The battery of a small robot plugs into a panel inlet, which needs a support on the floor plate. Expect 50 N of push or pull at each battery change, along the plug's axis.

The inlet's axis is level, 20 mm above the plate. Its flange is 34 x 16 mm, with M3 clearance holes 25 mm apart, level with the axis. Behind the flange a body of 15.8 x 8.2 mm, long side level, reaches back 13 mm, and solder cups a further 5 mm. It arrives with its leads soldered on, and their other ends soldered into the controller board.

The plate has two 3.2 mm slots, 10 mm apart, that run parallel to the plug's axis, one to each side of it. The deck closes the space 40 mm up and goes on later. Quantity: 100 a year.

The leads already tie the inlet to the controller board, so it can't be threaded through a closed hole. I leave the cut-out open at the top: 16.2 mm wide, from 15.7 mm up, so the inlet drops in from above.

The rest is a square angle in 2.28 mm 5052-H32, laser-cut and bent once, as wide as the flange and 29 mm high. The flange bears on two posts 8.9 mm wide. Each has an M3 thread drilled and tapped in a jig, so no nut has to be held behind, among the leads. The sheet gives about four and a half turns.

The foot is 17 mm long, with two bolt holes 10 mm apart for the slots, 11 mm behind the face. Along the slots the bracket can be shifted before it is tightened.

50 N at 20 mm height is 1,000 N mm at the bend, or 34 MPa over the full width.

The model, in build123d:

```python
"""Inlet bracket. The notch is open at the top, so that the inlet drops in with its leads on."""

from build123d import *

SHEET = 2.28  # plates and brackets
BEND_R = SHEET
M3 = 3
M3_HOLE = 3.3
STANDOFF_L = 40
AXLE_UP = STANDOFF_L / 2  # the inlet's axis lies midway between floor plate and deck
LONG_SLOTS = {60: 65, 70: 75}  # row: half length
INNER_ROW, OUTER_ROW = LONG_SLOTS
BRACKET_FILLET = 4
XT60_L = 15.8
XT60_W = 8.2
XT60_FLANGE_L = 34
XT60_SCREW_PITCH = 25
INLET_H, INLET_FOOT, INLET_BOLT_X, INLET_PLAY = 29, 17, -11, 0.4  # its bracket


def bent_angle(width, foot, height):
    """A strip bent square: the foot lies on z = 0 toward -x, the upright's outer face on x = 0."""
    with BuildPart() as angle:
        with BuildSketch(Plane.XZ) as section:
            Polygon((-foot, 0), (0, 0), (0, height), (-SHEET, height), (-SHEET, SHEET), (-foot, SHEET), align=None)
            fillet(section.vertices().sort_by_distance((0, 0))[0], BEND_R + SHEET)
            fillet(section.vertices().sort_by_distance((-SHEET, SHEET))[0], BEND_R)
        extrude(amount=width / 2, both=True)
        tips = angle.edges().filter_by(Axis.X).group_by(Axis.Z)[-1] + angle.edges().filter_by(Axis.Z).group_by(Axis.X)[0]
        fillet(tips, BRACKET_FILLET)
    return angle.part


with BuildPart() as bracket:
    add(bent_angle(XT60_FLANGE_L, INLET_FOOT, INLET_H))
    with Locations((INLET_BOLT_X, 0, SHEET)), GridLocations(0, OUTER_ROW - INNER_ROW, 1, 2):
        Hole(M3_HOLE / 2, SHEET)
    with BuildSketch(Plane.YZ):
        with Locations((0, AXLE_UP - (XT60_W + INLET_PLAY) / 2)):
            Rectangle(XT60_L + INLET_PLAY, INLET_H, align=(Align.CENTER, Align.MIN))
        with Locations((0, AXLE_UP)), GridLocations(XT60_SCREW_PITCH, 0, 2, 1):
            Circle(M3 / 2)
    extrude(amount=-SHEET, mode=Mode.SUBTRACT)

result = bracket.part
```
